The focus slide of a camera head ends its travel on two fixed rubber buffers. This part, on the slide, is what strikes them.

Distances in mm from the slide's front face:

- A 1 thick sheet flag lies between the slide and this part.
- The slide has two M3 threads at x ±7.5, through its 8 thick plate.
- The buffers are 7 in diameter, centred on x 0 and 6.5 from the face. Their pads face each other, 42 apart.
- Travel between buffers: 32.
- A fixed plate lies 15 from the face, and a fork light barrier begins at x −15.3.
- Force at either end: up to 400 N.
- Quantity: 60 a year.

The height follows from the travel: 42 − 32 = 10 mm. The thickness of 9.5 starts on the flag and ends 10.5 from the slide's face. So the whole 7 mm pad, which reaches out to 10, meets solid metal, and 4.5 remains to the fixed plate.

A width of 24 gives room for a screw on each side of the buffer and stays 3.3 clear of the fork. The screw heads sit in counterbores 3.3 deep, so nothing stands out in front.

At 400 N the block tries to tip with a lever of 6.5 mm. Its half height of 5 resists, so the screws share 400 × 6.5/5 = 520 N, or 260 N each. That is light work for M3.

A plain 6061 block does this. Outline and holes are milled in one set-up, then it is faced to thickness.

CAD program (CadQuery, mm):

```python
"""Stop dog. Origin: middle of its back, which lies on the flag, 1 mm in front of the slide's face; -y points away from the slide, z along the travel."""

import cadquery as cq

CLEAR = {2: 2.4, 2.5: 2.9, 3: 3.4, 4: 4.5}

DOG_W = 24
DOG_H = 10
DOG_T = 9.5
DOG_SCREW_X = 7.5

dog = (
    cq.Workplane("XZ")
    .rect(DOG_W, DOG_H)
    .extrude(DOG_T)
    .faces("<Y")
    .workplane()
    .pushPoints([(-DOG_SCREW_X, 0), (DOG_SCREW_X, 0)])
    .cboreHole(CLEAR[3], 6, 3.3)
)

result = dog
```
